- Removable rear cover of the control box on an oven's side; it also lets cooling air through.
- Datum: lower corner beside the oven; x away from the oven, z up. The box is 437.5 mm wide and 512 mm high.
- Box flanges take 4.2 mm tapping screws at x 37.5, 217.5 and 397.5, z 11 and 501, and at x 426.5, z 170 and 340. Allow for scatter in the folded box.
- Cooling fan, 120 mm square, centred at x 277.5, z 100. It has a 115 mm air passage, a 60 mm hub, four M4 screws on a 105 mm square, and its own finger guards.
- The fan's air must leave again through this cover. Live parts inside: no finger may enter.
- The cover is earthed by a wire from the oven, on an M6 weld stud on its inner face at x 117.5, z 250.
- 35 °C kitchen, wiped, not hosed.
- 300 a year.

The flanges to screw to are on the box, so the cover can be a flat plate with no folds: 1.5 mm stainless 304, cut by laser. It is 437 mm wide, 0.5 mm clear of the oven.

The fan sits low and the outlet is at the top, so air crosses the whole box. Thirteen slots of 6 x 100 mm give about 7,700 mm², matching the roughly 7,600 mm² between the fan's hub and rim. Six millimetres is too narrow for a finger.

The eight screw holes are 5.5 mm for 4.2 mm screws, which takes up the scatter of the folded flanges. The fan has a 115 mm hole and four 4.5 mm screw holes.

The cover is metal and shuts in live parts, so it has its own earth wire and doesn't rely on the tapping screws. The M6 stud for it is welded on after cutting, needs no hole and isn't in the program.

Open slots don't keep water out, so the cover suits only an oven that is wiped.

CAD program (CadQuery, mm):

```python
"""Box cover. The origin lies under the middle of the oven's front face, x towards the box, y to the rear, z up.
The brief's datum is at x 442.5, z 0; the cover's outer face is at y 985."""

import cadquery as cq

WALL = 1.5
CLEAR4 = 4.5
PANEL_HOLE = 5.5  # for tapping screws, with room for the scatter of folded sheet
LENGTH = 885
DEPTH = 985
HEIGHT = 512
X = LENGTH / 2
BOX_X = 880
COOLER_AT = (720, 100)
COOLER_HOLES = 105

COVER_SCREWS = [(x, z) for x in (480, 660, 840) for z in (11, HEIGHT - 11)] + [(BOX_X - 11, z) for z in (170, 340)]

result = (
    cq.Workplane("XZ", origin=(0, DEPTH, 0))
    .moveTo(X + 0.5, 0)
    .rect(BOX_X - X - 0.5, HEIGHT, centered=False)
    .extrude(WALL)
    .pushPoints(COVER_SCREWS)
    .circle(PANEL_HOLE / 2)
    .cutBlind(WALL)
    .moveTo(*COOLER_AT)
    .rect(COOLER_HOLES, COOLER_HOLES, forConstruction=True)
    .vertices()
    .circle(CLEAR4 / 2)
    .cutBlind(WALL)
    .moveTo(*COOLER_AT)
    .circle(115 / 2)
    .cutBlind(WALL)
    .pushPoints([(COOLER_AT[0] + 14 * i, HEIGHT - COOLER_AT[1]) for i in range(-6, 7)])
    .slot2D(100, 6, 90)
    .cutBlind(WALL)
)
```
